You are designing the neck that carries a magnet head on its column. The datum is the head's working centre, z up and y to the back. The hub's underside lies at z = -88, with a recess 58 wide and 3 deep, six M6 threads 12 deep on a 44 circle, two of them on the x axis, and a 4.1 dowel hole at (0, 22). Below, the column's ring is 100 outside and 84 H8 inside. Its top is at -158, and a 2 mm sheet with an 84.4 hole, and a 4.5 one at (0, 46) for a dowel, lies on it. The ring has four radial 6.6 holes at z = -178, on the x and y axes, and a 4.1 dowel hole at (0, 46). Four coils slope down around you, and their flanges come within 37.5 of the axis at z = -114. Keep a 30 bore open for sight and spills. Someone may lean on a coil: 500 N, 271 out. It must not disturb the field. Ten a year.

Non-magnetic 6061 leaves the field alone, and the shape is nearly all turned. The coils decide the neck: at 57.9 diameter it passes their flanges with 8.5 to spare. Below z = -130 the coils slope away, so a 45° cone widens it to the column's 100.

Six M6 x 70 screws go up from inside. A 58 bore from below gives their heads room and leaves 60 of metal, so 10 of thread reaches the hub. The leaning load makes 500 x 0.271 = 136 N m, about 9 MPa in the drilled neck and some 2 kN on the worst screw.

An 83.9 spigot, 40 long, fits the ring, and its 13 mm wall takes the four radial screws. One dowel at each end sets the head's direction.

CAD program (CadQuery, mm):

```python
"""Head mount. A neck slim enough to pass between the flanges of the four sloping coils; the origin is the working centre."""

import cadquery as cq

DOWEL_PRESS = 0.02
LEAD_IN = 0.5
HUB_BOTTOM = -88
VIEW_D = 30  # viewing bore
NECK_D, NECK_SEAT, NECK_END = 58, 3, -130
NECK_PLAY = 0.1
HEAD_SCREWS = 6
HEAD_PCD = 44
MOUNT_BORE, MOUNT_FLOOR = 58, -145
MOUNT_SHOULDER, MOUNT_SPIGOT_L, MOUNT_SCREWS = -156, 40, 4
MOUNT_SEAT_D, MOUNT_PLAY = 84, 0.1  # H8/e8 in the column top
PIN_D = 4
PIN_L = 10
COLUMN_D = 100
SHEET_T = 2
CLEARANCE = {3: 3.4, 4: 4.5, 5: 5.5, 6: 6.6, 8: 9, 10: 11}

HUB_PIN_AT, TOP_PIN_AT = (0, HEAD_PCD / 2), (0, (COLUMN_D + MOUNT_SEAT_D) / 4)
MOUNT_SCREW_Z = MOUNT_SHOULDER - SHEET_T - MOUNT_SPIGOT_L / 2

top, end = HUB_BOTTOM + NECK_SEAT, MOUNT_SHOULDER - MOUNT_SPIGOT_L
neck, spigot = (NECK_D - NECK_PLAY) / 2, (MOUNT_SEAT_D - MOUNT_PLAY) / 2

mount = (
    cq.Workplane("XZ")
    .polyline([
        (VIEW_D / 2, top),
        (neck, top),
        (neck, NECK_END),
        (COLUMN_D / 2, NECK_END - (COLUMN_D - NECK_D) / 2),
        (COLUMN_D / 2, MOUNT_SHOULDER),
        (spigot, MOUNT_SHOULDER),
        (spigot, end),
        (MOUNT_BORE / 2, end),
        (MOUNT_BORE / 2, MOUNT_FLOOR),
        (VIEW_D / 2, MOUNT_FLOOR),
    ])
    .close()
    .revolve(360, (0, 0), (0, 1))
    .faces(">Z").edges(cq.selectors.RadiusNthSelector(-1)).chamfer(LEAD_IN)
    .faces("<Z").edges().chamfer(LEAD_IN)
)

head_screws = (
    cq.Workplane("XY", origin=(0, 0, top))
    .polarArray(HEAD_PCD / 2, 0, 360, HEAD_SCREWS)
    .circle(CLEARANCE[6] / 2)
    .extrude(MOUNT_FLOOR - top)
)

# the four screws that hold the head mount in the column top
mount_screws = (
    cq.Workplane("XY", origin=(0, 0, MOUNT_SCREW_Z))
    .polarArray(MOUNT_SEAT_D / 4, 0, 360, MOUNT_SCREWS)
    .cylinder(MOUNT_SEAT_D / 4, 6 / 2, direct=cq.Vector(1, 0, 0), centered=(True, True, False))
)

hub_pin = (
    cq.Workplane("XY", origin=(*HUB_PIN_AT, top))
    .circle((PIN_D - DOWEL_PRESS) / 2)
    .extrude(-PIN_L / 2)
)
top_pin = (
    cq.Workplane("XY", origin=(*TOP_PIN_AT, MOUNT_SHOULDER))
    .circle((PIN_D - DOWEL_PRESS) / 2)
    .extrude(PIN_L / 2)
)

result = mount.cut(head_screws).cut(mount_screws).cut(hub_pin).cut(top_pin)
```
